In a hand spray, a lever pushes this piece inward to let water through, and a spring and the water pressure shut it. Along the valve's axis, from the seat toward the lever, an 8.5 mm throat runs to 9 mm, then a 7 mm guide bore from 9.9 to 21 mm, which must be sealed. The resting lever's face is at 36.2 mm and must not touch. Behind the seat is a 15 mm chamber, closed by a plug whose floor is at 26 mm. The return spring stands on that floor, 10 mm outside and 7.6 mm inside. The sealing face is a loose rubber washer, 11 mm outside, 4.4 mm in the hole and 3 mm thick, squeezed 0.3 mm when shut. The stroke is 3.5 mm, the push up to 80 N and the water up to 500 kPa. We need 3,000 a year.

Everything is round and on one axis, so one turned piece does it all, in CW617N brass with 5 µm of nickel.

A 12 mm head backs the washer and takes the spring. Behind it a 6.5 mm tail runs inside the spring and meets the plug after 3.5 mm, which sets the stroke.

Pressure holds the washer on its seat, and a plain head would back away from it. So an 8 mm button stands in front, 0.25 mm a side clear of the throat, and pulls the washer off. Its cone helps to stretch the washer over it.

The pin is 6.9 mm in the 7 mm guide. It is necked to 4.6 mm in the throat, which leaves 40 mm² for water. A groove of the same depth takes an O-ring of 1.5 mm cord at 20% squeeze. The neck sees 80 / 16.6 = 5 MPa. The pin's rounded end stops 1.2 mm short of the lever, so the valve always seats.

CAD program (CadQuery, mm):

```python
"""Poppet. Tail, head, button and push pin in one; the tail stops on the plug.

Z runs along the valve's axis toward the lever, and the seat is at z = -1.
"""

import math
import cadquery as cq

PLAY = 0.1  # slip fit of the push pin in its guide, on the diameter
SQUEEZE = 0.3
GUN_BACK = -30
SEAT_X = -1
THROAT_D = 8.5
PLUG_FLOOR = 3
POPPET_D, PUSH_D, PIN_SEAL_X, STROKE = 12, 7, 14.5, 3.5
SEAT_WASHER_T = 3
BUTTON_D, BUTTON_LAND, BUTTON_L = THROAT_D - 0.5, 0.5, 1.2  # the button pulls the washer off its seat against the pressure; its cone leads the washer on
PUSH_NECK, FREE_PLAY = 4.6, 1.2  # the lever rests clear of the pin, so that the valve always seats
WASHER_X = SEAT_X - SEAT_WASHER_T + SQUEEZE
POPPET_BACK, POPPET_TAIL = WASHER_X - 2.5, GUN_BACK + PLUG_FLOOR + STROKE
PIVOT = (15, -23.5)
LEVER_ANGLE = 14
LEVER_T = 2
LEVER_BACK = 16


def groove(d, width, z):
    return cq.Workplane("XY", origin=(0, 0, z - width / 2)).circle(POPPET_D).circle(d / 2).extrude(width)


WEB, PUSH_R = LEVER_BACK - LEVER_T, (PUSH_D - PLAY) / 2


def ball_x(angle):
    """Where the middle of the push pin's round end lies, with the lever at that angle."""
    return PIVOT[0] + (WEB - PUSH_R) / math.cos(math.radians(angle)) - PIVOT[1] * math.tan(math.radians(angle))


BALL_X = ball_x(LEVER_ANGLE) - FREE_PLAY
PIN_TIP = BALL_X + PUSH_R

button = WASHER_X + SEAT_WASHER_T
result = (
    cq.Workplane("XZ")
    .polyline([
        (0, POPPET_TAIL),
        (5.5 / 2, POPPET_TAIL),
        (6.5 / 2, POPPET_TAIL + 0.5),
        (6.5 / 2, POPPET_BACK),
        (POPPET_D / 2, POPPET_BACK),
        (POPPET_D / 2, WASHER_X),
        (PUSH_R, WASHER_X),
        (PUSH_R, button),
        (BUTTON_D / 2, button),
        (BUTTON_D / 2, button + BUTTON_LAND),
        (PUSH_R, button + BUTTON_L),
        (PUSH_R, BALL_X),
    ])
    .threePointArc((PUSH_R * math.sqrt(0.5), BALL_X + PUSH_R * math.sqrt(0.5)), (0, PIN_TIP))
    .close()
    .revolve(360, (0, 0), (0, 1))
)
for width, x in ((SEAT_WASHER_T, WASHER_X + SEAT_WASHER_T / 2), (9, SEAT_X + 6), (2.2, PIN_SEAL_X)):  # seat washer, waterway, O-ring
    result = result.cut(groove(PUSH_NECK, width, x))
```
